Design the horizontal beam of a hand-guided lifting arm. It always stays level. At its inner end a 190 mm flange is welded on top, centred on the elbow axis. A like flange is welded underneath, centred on the wrist axis 1,400 further out. Both have M10 bolts on a 160 circle, 60° apart, and on the beam's centre line one bolt lies just behind the elbow axis and one just beyond the wrist axis. Their nuts and heads need a socket. Over the beam the elbow flange takes a sixth screw, from above into a thread in the flange itself; the wrist flange has none there.

150 kg hang at the wrist. With the wrist unit and the beam itself that makes 2.3 kN m at the elbow. The tip may sag 6 mm from the 150 kg. A 25 mm conduit follows the underside on clips with M5 screws. 120 a year, indoors.

Sag decides the section. An 80 x 80 x 5 hollow section has a second moment of 1.31 million mm⁴, so the tip goes down 1,472 x 1,400³ / (3 x 210,000 x 1.31 million) = 4.9 mm. With a 3 mm wall it would be 7.3. Stress at the elbow is 2.3 million / 32,900 = 70 MPa, far below what S355 allows.

The tube is sawn 1,484 long. It runs 37 behind the elbow axis and 47 beyond the wrist axis. The bolts on the centre line sit 80 from their axes, so both stay free for a socket. Four more at each flange lie 69 to each side, outside the tube's 40. The elbow's sixth screw stands over the tube, but it ends in its flange and needs no nut.

Three M5 threads in the lower wall, at 400, 745 and 1,090 from the elbow, hold the conduit's clips; the 5 mm wall is thick enough to tap. The open ends are closed by welded plates, and the whole is coated after welding.

The part in build123d (millimetres):

```python
"""Forearm."""

from build123d import *

FOREARM_CLIPS = (400, 745, 1090)
FOREARM_L, ARM_W, FOREARM_WALL, FOREARM_BACK, FOREARM_OVER = 1400, 80, 5, 37, 47


def box_section(width, height, wall, plane=Plane.XY):
    """Cold-formed hollow section to EN 10219."""
    with BuildSketch(plane, mode=Mode.PRIVATE) as outline:
        RectangleRounded(width, height, 2 * wall)
        RectangleRounded(width - 2 * wall, height - 2 * wall, wall, mode=Mode.SUBTRACT)
    return outline.sketch


with BuildPart() as piece:
    extrude(box_section(ARM_W, ARM_W, FOREARM_WALL, Plane.YZ.offset(-FOREARM_BACK)), amount=FOREARM_BACK + FOREARM_L + FOREARM_OVER)
    with Locations(*[(x, 0, -ARM_W / 2) for x in FOREARM_CLIPS]):
        Cylinder(5 / 2, 4 * FOREARM_WALL, mode=Mode.SUBTRACT)

result = piece.part
```
